This is the upper cover of a small folding quadcopter; 200,000 are needed a year. Coordinates are x left, y aft and z up from the ground, in mm. It lands on the frame's rim at z = 41 ahead of y = -3, runs 0.1 above the rim at 35.4 from there to y = 31.5, and ties down four arm pivots, whose spigots end at (±22.3, -21, 39.1) and (±22.7, 44, 16.2); 1.7 mm screws stand 3.5 out of them. Each arm carries a sprung bump of 0.8 radius, 3.4 to 4.5 from its pivot, with its free top at z = 43.8 in front and 20.9 behind. The cover must hold it at both ends of its swing (left side: -53° to 58° in front, 63° to -57° behind) against 12 N·mm; the spring gives 15.5 N/mm. A power button, 25 long and 20 narrowing to 13.5 wide, passes through at y = -37 to -12; its flange tops out at z = 45.8. The battery slides beneath, its top at 28.6, in a tunnel of the frame 34.6 wide whose walls end at the same height; beside it the stop pillars of the rear arms end at 18. In front the cover meets the nose, whose rear face has a radius of 84 about (0, -129.6). Two 3 mm infrared emitters look out sideways through the rim at y = 11.6, z = 35.5, and a barometer inside needs outside air.

The cover is a large, thin skin that takes knocks and screws, so it is moulded in ABS with 1.1 mm walls. Its rim steps with the frame's, and two tabs a side drop inside the frame's flanks to locate it.

A 4 mm post comes down to each spigot, with a 1.35 mm pilot hole for the screw. Beside it stand two ribs, one near each end of the bump's swing. Just before the end the rib's ridge presses the spring by 0.6 mm, and the bump then rests on a 35° flank, still pressed by 0.3 mm: 0.3 x 15.5 x tan 35° x 4.5 mm = 15 N·mm, above the 12 asked for.

A track along the whole swing would be solid up to the skin and run into the side walls: at the rear it would be about 4 mm thick among 1.1 mm walls. With pilot holes only as deep as the screws need, the posts would be solid above them. Both would sink, and set long after the rest. So there are only the ribs, 3.7 to 4.8 mm from the pivot and 2 mm long. Their inner slopes run up at 35° to the bump's free height, so that the bump runs free between them and the tool keeps 0.8 mm of steel between the rear ribs and the side walls. The pilot holes run on to 1.1 mm below the outer skin.

The button's opening has a collar that ends at z = 46.2. That leaves 0.4 mm over the flange, so the shell does not press the switch. Ribs at z = 28.75 hold the battery down with 0.15 mm to spare.

The model, in FreeCAD:

```python
"""Top shell."""

import math
import FreeCAD as App
import Part
from FreeCAD import Vector

WALL = 1.1
RIB = 1.0
DRAFT, LEAST_DRAFT = 0.8, 0.6
SEAM = 0.1  # gap between neighbouring covers
PIVOT_PILOT = 1.35
PILOT_ENDS = (46, 25.8)  # front and rear: they core the posts to 1.1 below the skin, under its groove and louvre
FRONT_PIVOT, FRONT_Z, FRONT_OPEN, FRONT_FOLD = (22.3, -21), 30, -21, 111
REAR_PIVOT, REAR_Z, REAR_OPEN, REAR_FOLD = (22.7, 44), 7.1, 31, 120
SPIGOT_H = 5.2
POST_D = 4.0
END_PLAY = 0.1
ROOT_Z0 = 4
ROOT_Z1 = 10.7
BUMP_ANGLE = -32
BUMP_R = 0.8
BUMP_TOP = 3.2
DETENT_R, FLANK, RIDGE_W = (3.7, 4.8), 35, 0.5  # the tool keeps 0.8 of steel between the rear ribs and the side walls
BUMP_PRESSED, RIDGE_PRESSED = 0.3, 0.6  # how far the spring is bent at a stop, and under a ridge
DECK = [(-53, 45.6, 11, 45.7, 20.6, 50.1, 27.0, 47.4, 29.7, 40, 1), (-46, 46.4, 10.6, 46.5, 20.6, 50.6, 27.4, 47.8, 30.3, 40, 1),
        (-40, 47.4, 10.6, 47.4, 19.6, 50.5, 27.9, 47.0, 30.8, 40, 0.75), (-32, 48.4, 10.6, 48.3, 17.9, 50.1, 28.4, 45.7, 30.4, 39.5, 0.35),
        (-20, 49.3, 10, 49.2, 16.6, 49.9, 28.3, 44.8, 29.3, 38, 0.15), (-16.5, 49.6, 9.6, 49.4, 16.1, 49.9, 27.3, 44.9, 28.1, 37, 0.1),
        (-5.5, 50.3, 8.2, 50.1, 13.9, 50.0, 19.8, 46.3, 20.3, 34, 0), (-2, 50.5, 8, 50.3, 13.5, 50.0, 18.8, 46.3, 19.2, 33, 0),
        (5, 50.1, 8, 49.9, 13.3, 49.6, 18.7, 44.9, 19.2, 31, 0), (20, 48.2, 8, 48.0, 13.3, 47.7, 18.7, 41.7, 19.2, 26, 0),
        (40, 45.3, 8, 45.1, 13.3, 44.8, 18.7, 38.0, 19.2, 22, 0), (50, 43.6, 8, 43.4, 13.3, 43.1, 18.7, 35.0, 19.2, 20, 0),
        (55, 41.4, 8, 41.2, 13.3, 40.6, 18.6, 31.6, 19.1, 18, 0), (59, 37.0, 8, 36.7, 13.3, 35.8, 18.4, 26.4, 18.9, 16, 0),
        (62, 30.5, 8, 30.1, 13.3, 29.0, 18.2, 20.5, 18.7, 14, 0), (63.5, 25.5, 8, 25.1, 13.3, 24.0, 18.1, 16.5, 18.6, 12, 0)]
DECK_LINE = [(23.2, -37.8), (22.6, -16), (16.2, -2), (15.9, 62)]
SCOOP = [(1, 50.4, 0.1), (7, 49.7, 1), (34, 46.0, 1), (41, 45.0, 0.1)]  # y, deck z, share of its full size
DIMPLE, DIMPLE_STEPS = (22, -40.8), [(6.6, 48.9), (4.6, 48.3), (2.6, 47.7)]
PINHOLE_Y, PINHOLE_D = -1, 1
PANEL = [(-10.3, -37, 2), (10.3, -37, 2), (7, -11.8, 2), (-7, -11.8, 2)]
PANEL_SEAT, COLLAR_Z = 45.8, 46.2  # the button's flange lies clear of the collar, so that the shell cannot press the switch
RIM_TABS, PACK_RIB_Y = (3, 26), 50
ROOF_Z, ROOF_RAIL_X, ROOF_RAIL_Y = 28.75, (14.3, 15.6), 34  # the rails that guide the battery from above, and keep the rear motors' leads off it
LAMP_Z = 41  # also the seam of the nose and the shoulders
WAIST_Z, WAIST_Y, TAIL_Z = 35.5, (-3, 32.3), 28.9
NOSE_SEAM_Y, NOSE_SEAM_R = -45.6, 84
BELLY_Z = 11
TAIL_Y = 59
FAIRING = [(15, 31), (18.2, 31), (28.9, 40.2), (28.9, 48.6), (19.5, 58.6), (15, 58.6)]
FAIRING_TOP = ((19, 30.3), (29, 24.2))
LOUVRE, SLATS = [(20.2, 35.6), (26.6, 41.2), (26.6, 48), (20.2, 54.4)], (40.8, 46.2)
SIDE_PORT_Y, SIDE_PORT_D, PORT_D = 11.6, 4.4, 3.1
TUNNEL_X = 17.3
TOP = App.Placement()
SIDE = App.Placement(Vector(0, 0, 0), App.Rotation(Vector(0, 1, 0), Vector(0, 0, 1), Vector(1, 0, 0)))
FRONT = App.Placement(Vector(0, 0, 0), App.Rotation(Vector(1, 0, 0), 90))  # FRONT's heights run toward the nose


def lean(height, draft=DRAFT):
    return abs(height) * math.tan(math.radians(draft))


def polar(r, angle):
    return r * math.cos(math.radians(angle)), r * math.sin(math.radians(angle))


def rect(x0, x1, y0, y1):
    return [(x0, y0), (x1, y0), (x1, y1), (x0, y1)]


def centred(x, y, w, h):
    return rect(x - w / 2, x + w / 2, y - h / 2, y + h / 2)


def corners(points, grow):
    """The polygon (x, y, corner radius) moved out by grow; each corner is a point, or the three points of its arc."""
    spots = [Vector(p[0], p[1], 0) for p in points]
    hand = math.copysign(1, sum(a.cross(b).z for a, b in zip(spots, spots[1:] + spots[:1])))
    found = []
    for k, spot in enumerate(spots):
        a, b = (spot - spots[k - 1]).normalize(), (spots[(k + 1) % len(spots)] - spot).normalize()
        na, nb = Vector(a.y, -a.x, 0) * hand, Vector(b.y, -b.x, 0) * hand
        mitre, bulge = (na + nb) * (1 / (1 + na.dot(nb))), math.copysign(1, a.cross(b).z * hand)
        if len(points[k]) < 3 or not points[k][2]:
            found.append([spot + mitre * grow])
            continue
        r = bulge * max(points[k][2] + bulge * grow, 0.15)
        centre = spot + mitre * (grow - r)
        middle = (na + nb).normalize()
        found.append([centre + n * r for n in (na, middle, nb)])
    return found


def stroke(path, width):
    """The outline of a line of that width along path."""
    spots = [Vector(x, y, 0) for x, y in path]
    normals = [Vector(b.y - a.y, a.x - b.x, 0).normalize() for a, b in zip(spots, spots[1:])]
    mitres = [(a + b) * (width / 2 / (1 + a.dot(b))) for a, b in zip(normals[:1] + normals, normals + normals[-1:])]
    return [(p.x, p.y) for p in [s + m for s, m in zip(spots, mitres)] + [s - m for s, m in zip(spots, mitres)][::-1]]


def filled(ring):
    """The face within a ring of corners, in lines and arcs."""
    edges = []
    for before, corner in zip(ring[-1:] + ring, ring):
        edges.append(Part.LineSegment(before[-1], corner[0]).toShape())
        if len(corner) == 3:
            edges.append(Part.Arc(*corner).toShape())
    return Part.Face(Part.Wire(edges))


def prism(outline, *levels):
    """An extrusion whose outline stands out by grow at each (height, grow): drafts and chamfers, in true planes and cones."""
    rings = [[[Vector(p.x, p.y, height) for p in corner] for corner in corners(outline, grow)] for height, grow in levels]
    faces = [filled(rings[0]), filled(rings[-1])]
    for low, high in zip(rings, rings[1:]):
        for k, (a, b) in enumerate(zip(low, high)):
            flat = [low[k - 1][-1], a[0], b[0], high[k - 1][-1]]
            faces.append(Part.Face(Part.makePolygon(flat + flat[:1])))
            if len(a) == 3:
                arc = Part.Arc(*a).toShape()
                axis = (a[1] - a[0]).cross(a[2] - a[1]).normalize()
                side = Part.LineSegment(a[0], b[0]).toShape()
                faces.append(side.revolve(arc.Curve.Center, axis, math.degrees(arc.Length / arc.Curve.Radius)))
    return Part.makeSolid(Part.makeShell(faces))


def drafted(outline, base, tip, draft=DRAFT, grow=0):
    """A rib, pad or pocket: its size holds at base, and it narrows toward tip."""
    return prism(outline, (base, grow), (tip, grow - lean(tip - base, draft)))


def sketched(outline, plane):
    """The sketch of an outline, in lines and arcs."""
    return filled([[plane.multVec(p) for p in corner] for corner in corners(outline, 0)])


def straight(outline, start, end, on=TOP):
    """An extrusion without draft, between two heights over a plane."""
    base = on * App.Placement(Vector(0, 0, start), App.Rotation())
    return sketched(outline, base).extrude(on.Rotation.multVec(Vector(0, 0, end - start)))


def turned(profile, x=0, y=0, on=TOP):
    """A revolve of (radius, height) about the normal of a plane at x, y; a third number rounds that corner."""
    plane = on * App.Placement(Vector(x, y, 0), App.Rotation(Vector(1, 0, 0), 90))
    return sketched(profile, plane).revolve(plane.Base, on.Rotation.multVec(Vector(0, 0, 1)), 360)


def peg(x, y, d, base, tip, draft=DRAFT):
    """A boss, pin or hole: d across at base, narrowing toward tip."""
    return turned([(0, base), (d / 2, base), (d / 2 - lean(tip - base, draft), tip), (0, tip)], x, y)


def seat(x, y, d, mouth, floor):
    """A round seat or pilot hole without draft, with a lead-in at its mouth."""
    lead = math.copysign(min(0.3, d / 8), floor - mouth)
    return turned([(0, mouth - lead), (d / 2 + abs(lead), mouth - lead), (d / 2 + abs(lead), mouth), (d / 2, mouth + lead), (d / 2, floor), (0, floor)], x, y)


def beyond(points):
    """All on one side of a line (y, z), right across the aircraft; the points close the outline."""
    return straight(points, -70, 70, on=SIDE)


def pair(*solids):
    """Features of the left side, and their mirror images."""
    return [*solids, *(s.mirror(Vector(0, 0, 0), Vector(1, 0, 0)) for s in solids)]


def evenly(rows, count, steps):
    """Rows at even distances, on curves through the given ones that never overshoot them."""
    rates = [[(v - u) / h for u, v in zip(a, b)] for a, b, h in zip(rows, rows[1:], steps)]
    slopes = [rates[0], *([2 * p * q / (p + q) if p * q > 0 else 0 for p, q in zip(a, b)] for a, b in zip(rates, rates[1:])), rates[-1]]
    found = []
    for i in range(count):
        s, k = i * sum(steps) / (count - 1), 0
        while k < len(steps) - 1 and s > steps[k]:
            s, k = s - steps[k], k + 1
        t, h = s / steps[k], steps[k]
        found.append([(1 + 2 * t) * (1 - t) ** 2 * a + t * (1 - t) ** 2 * h * p + t * t * (3 - 2 * t) * b + t * t * (t - 1) * h * q
                      for a, b, p, q in zip(rows[k], rows[k + 1], slopes[k], slopes[k + 1])])
    return found


def bowed(a, b, rise, way):
    """A gentle curve from a to b that stands out by rise in its middle."""
    curve = Part.BezierCurve()
    curve.setPoles([a, (a + b) * 0.5 + way.normalize() * (2 * rise), b])
    return curve.toShape()


PIVOTS = [(FRONT_PIVOT, FRONT_Z + ROOT_Z0 - END_PLAY, LAMP_Z, (FRONT_OPEN + BUMP_ANGLE, FRONT_OPEN + BUMP_ANGLE + FRONT_FOLD)),
          (REAR_PIVOT, REAR_Z + ROOT_Z0 - END_PLAY, REAR_Z + ROOT_Z1 + 0.3, (REAR_OPEN - BUMP_ANGLE, REAR_OPEN - BUMP_ANGLE - REAR_FOLD))]
FAIRING_Z = PIVOTS[1][2]


def deck(inset=0.0):
    """The back of the aircraft as one solid, or the same sunk by inset."""
    rows = evenly(DECK, 44, [math.hypot(b[0] - a[0], b[1] - a[1], b[6] - a[6]) for a, b in zip(DECK, DECK[1:])])
    sections = []
    for k, (y, crown, vx, vz, cx, cz, sx, sz, fx, fz, full) in enumerate(rows):
        a, b = rows[max(k - 1, 0)], rows[min(k + 1, len(rows) - 1)]
        down, inward = (inset * math.hypot(1, (b[i] - a[i]) / (b[0] - a[0])) for i in (1, 6))
        crown, vx, vz, cx, cz = crown - down, vx + 0.3 * inset * full, vz - down, cx - 0.3 * inset * (1 - full), cz - down
        sx, sz, fx, fz = sx - inward * (0.95 - 0.25 * full), sz - down * (0.5 + 0.2 * full), fx - inward, fz - inset
        top = [(0.5 * vx, 0.75 * crown + 0.25 * vz), (vx, vz), ((vx + cx) / 2, vz + (cz - vz) * (0.5 + 0.2 * full)), (cx, cz)]
        spline = Part.BSplineCurve()
        spline.interpolate(Points=[Vector(x, y, z) for x, z in [(-x, z) for x, z in top[::-1]] + [(0, crown)] + top],
                           Parameters=[float(i) for i in range(9)])
        sides = []
        for s in (1, -1):
            crease, shoulder, foot = Vector(s * cx, y, cz), Vector(s * sx, y, sz), Vector(s * fx, y, fz)
            sides.append([bowed(p, q, bow * (q - p).Length, Vector(s * (p.z - q.z), 0, s * (q.x - p.x)))
                          for p, q, bow in ((crease, shoulder, 0.012 + 0.088 * full), (shoulder, foot, 0.1 * full))])
        bottom = Part.LineSegment(Vector(fx, y, fz), Vector(-fx, y, fz)).toShape()
        sections.append(Part.Wire([spline.toShape(), *sides[0], bottom, *sides[1][::-1]]))
    return Part.makeLoft(sections, True, False, False, 8)


def nose_zone(grow):
    """All that lies ahead of the curved seam behind the lamps."""
    r, slope = NOSE_SEAM_R + grow, lean(13)
    return turned([(0, LAMP_Z - 13), (r - slope, LAMP_Z - 13), (r, LAMP_Z), (r - slope, LAMP_Z + 13), (0, LAMP_Z + 13)], 0, NOSE_SEAM_Y - NOSE_SEAM_R)


def waist_end(z):
    """The frame's flanks end in a face that leans forward."""
    return WAIST_Y[1] - (z - BELLY_Z) * lean(1, 2)


def under_rim():
    """All that lies under the top shell's rim."""
    return beyond([(-90, -10), (-90, LAMP_Z), (WAIST_Y[0] - 0.2, LAMP_Z), (WAIST_Y[0], WAIST_Z), (waist_end(WAIST_Z) + SEAM, WAIST_Z),
                   (waist_end(WAIST_Z) + SEAM + 0.3, TAIL_Z), (waist_end(FAIRING_Z) + 4 * SEAM, FAIRING_Z), (TAIL_Y + 0.3, FAIRING_Z), (TAIL_Y + 0.5, TAIL_Z), (90, TAIL_Z), (90, -10)])


def tail_opening():
    return drafted(rect(-TUNNEL_X - SEAM, TUNNEL_X + SEAM, 25, 75), FAIRING_Z - 2, ROOF_Z, LEAST_DRAFT)


def fairing_roof(sunk):
    (x0, z0), (x1, z1) = FAIRING_TOP
    slope = (z1 - z0) / (x1 - x0)
    return straight([(x, z0 + slope * (x - x0) - sunk * math.hypot(1, slope)) for x in (10, 35)] + [(35, 0), (10, 0)], -70, 0, on=FRONT)


def fairing(inset):
    return drafted(FAIRING, FAIRING_Z - 1 - inset, 34, grow=-inset).common(fairing_roof(inset))


def scoop(grow=0.0):
    """The long air scoop along each edge of the deck."""
    sections = []
    for y, z, size in SCOOP:
        x = 13.2 - 3.8 * size
        points = [Vector(p.x, y + math.copysign(grow, y - 20) * (size < 1), p.y) for (p,) in corners(
            [(x - 0.4, z + 2), (x + 0.2, z - 1.7 * size), (14.6, z - 0.1 - 0.9 * size), (15, z + 2)], grow)]
        sections.append(Part.makePolygon(points + points[:1]))
    return Part.makeLoft(sections, True, True)


def louvre_recess():
    """The framed recess on a fairing, less its two slats."""
    return straight(LOUVRE, 20, 35).cut([fairing_roof(0.4), *[straight(stroke([(19, y - 2.5), (25.2, y + 2.4)], 1.7), 19, 36) for y in SLATS]])


def side_ports():
    """The seats of the two side emitters, which widen toward the skin."""
    return pair(turned([(0, 15), (PORT_D / 2, 15), (PORT_D / 2, 17.5), (SIDE_PORT_D / 2, 17.6), (SIDE_PORT_D / 2, 21), (0, 21)], SIDE_PORT_Y, WAIST_Z, on=SIDE))


def shell_room(inset):
    room = deck(inset).fuse(pair(fairing(inset)))
    return room.cut(pair(scoop(inset), peg(*DIMPLE, DIMPLE_STEPS[0][0] + 1 + 2 * inset, 52, DIMPLE_STEPS[-1][1] - inset, 12)))


def detent_ribs(pivot, floor, ends):
    """Two ribs, whose ridges the pivot disc's bump passes just before each end of the swing; between them it runs free"""
    free, flank = floor + ROOT_Z1 - ROOT_Z0 + BUMP_TOP, math.radians(FLANK)  # the spring holds the arm down on the slot's floor
    ridge, top = free - RIDGE_PRESSED, free + 12
    foot = free - BUMP_PRESSED + BUMP_R * (1 / math.cos(flank) - 1)  # the flank's height over the middle of the seated bump
    crest = (foot - ridge) / math.tan(flank)
    inner = crest + RIDGE_W + RIDGE_PRESSED / math.tan(flank)  # where the inner slope reaches the bump's free height
    profile = [(-lean(12), top), (0, foot), (crest, ridge), (crest + RIDGE_W, ridge), (inner, free), (inner + lean(12), top)]
    sense = math.copysign(1, ends[1] - ends[0])
    ridges = []
    for end, s in zip(ends, (sense, -sense)):
        turn = App.Rotation(Vector(*polar(1, end + 90), 0), Vector(0, 0, 1), Vector(*polar(1, end), 0))
        ridges.append(straight([(s * u, z) for u, z in profile], 2, 9, on=App.Placement(Vector(*pivot, 0), turn)))
    ring = turned([(DETENT_R[0], ridge - 1), (DETENT_R[1], ridge - 1), (DETENT_R[1] + lean(12), top - 1), (DETENT_R[0] - lean(12), top - 1)], *pivot)
    return ridges[0].fuse(ridges[1]).common(ring)


def panel_opening():
    return drafted(PANEL, PANEL_SEAT - 1, 52, 1, 0.05)


back = deck()
shell = back.fuse(pair(fairing(0)))

room = shell_room(WALL)
# Detent ribs and bosses of the pivots, collar of the button
room = room.cut([s for pivot, floor, _, ends in PIVOTS for s in pair(detent_ribs(pivot, floor, ends))])
room = room.cut([*pair(*[peg(*pivot, POST_D, roof, 55, -LEAST_DRAFT) for pivot, _, roof, _ in PIVOTS]), drafted(PANEL, 52, COLLAR_Z, 1, 1.3)])
# Ribs that hold the battery down, and that carry the tabs on the rim
room = room.cut([drafted(centred(0, PACK_RIB_Y, 40, RIB + 0.45), 46, ROOF_Z - 1, LEAST_DRAFT),
                 *pair(drafted(rect(*ROOF_RAIL_X, ROOF_RAIL_Y, TAIL_Y + 3), ROOF_Z - 1, 46, -LEAST_DRAFT)),
                 *pair(*[drafted(rect(14.7, 22, y - 0.72, y + 0.72), 50, WAIST_Z - 0.1, LEAST_DRAFT) for y in RIM_TABS])])
shell = shell.cut(room)

shell = shell.cut([under_rim(), nose_zone(SEAM), tail_opening()])
shell = shell.fuse(pair(*[peg(*pivot, POST_D, roof, floor + SPIGOT_H, LEAST_DRAFT) for pivot, floor, roof, _ in PIVOTS],
                        *[straight(rect(14.95, 16.05, y - 0.55, y + 0.55), WAIST_Z, WAIST_Z - 1.2) for y in RIM_TABS]))

# Panel lines, scoops, louvres and the stepped dimples
sunk_back = back.translated(Vector(0, -0.15, -0.3))
lines = [straight(stroke([(s * x, y) for x, y in DECK_LINE], 0.55), 31.5, 55).cut(sunk_back) for s in (1, -1)]
shell = shell.cut([*lines, *pair(scoop(), louvre_recess(), *[peg(*DIMPLE, d, z, 53, -3) for d, z in DIMPLE_STEPS])])
shell = shell.cut([panel_opening(), *side_ports(), peg(0, PINHOLE_Y, PINHOLE_D, 48, 52, 0),  # the pinhole vents the barometer
                   *pair(*[seat(*pivot, PIVOT_PILOT, floor + SPIGOT_H, end) for (pivot, floor, _, _), end in zip(PIVOTS, PILOT_ENDS)])])

result = shell.removeSplitter()
Part.show(result)
```
